The drive box of a wall plastering machine has a floor of 2 mm steel, 874 mm wide inside and held near its sides by plates 792 mm apart, which end 85 mm behind the masts' centre line; this part stiffens it where the reducer's torque arrives. Two upright ribs, 4 mm thick and 27 mm high, stand at 33 mm left and 93 mm right of the box's middle and end against it 170 mm behind the masts' centre line, each pressing up or down with up to 240 N. The motor hangs 39 mm above the floor, the rear wall stands 252 mm behind the masts' centre line, the bay is damp but shielded, and we build 300 boxes a year.

The floor sheet alone would bend under the ribs, so it needs a beam across the box that can be welded to both. A square tube suits: its flat base lies on the floor, and its flat front takes the ends of the ribs.

With both forces at mid-span, the bending moment is 480 N × 792 mm / 4 = 95 N m. A 30 × 30 × 1.5 tube has a section modulus of about 1,500 mm³, so the stress is near 65 MPa, low for S235. At 30 mm it stands 3 mm above the ribs, and stays 9 mm below the motor. Those 3 mm are its rounded corner, so the flat front ends level with the ribs' tops, and the welds run up the ribs' sides.

It is 840 mm long. That carries it 24 mm past the line of the plate on each side, yet clear of the floor's folded rims. It is stock tube, sawn square, with no holes, and is painted with the box.

The model, in CadQuery:

```python
"""Cross tube. The origin is its middle, 185 mm behind the masts' centre line and 15 mm above the floor."""

import cadquery as cq

WALL_X = 440
CROSS_TUBE = (30, 30, 1.5)


def hollow_section(w, h, wall):
    """Cold-formed tube, EN 10219."""
    outer = cq.Sketch().rect(w, h).vertices().fillet(2 * wall).reset()
    inner = cq.Sketch().rect(w - 2 * wall, h - 2 * wall).vertices().fillet(wall).reset()
    return outer.face(inner, mode="s")


result = (
    cq.Workplane("YZ")
    .placeSketch(hollow_section(*CROSS_TUBE))
    .extrude(WALL_X - 20, both=True)
)
```
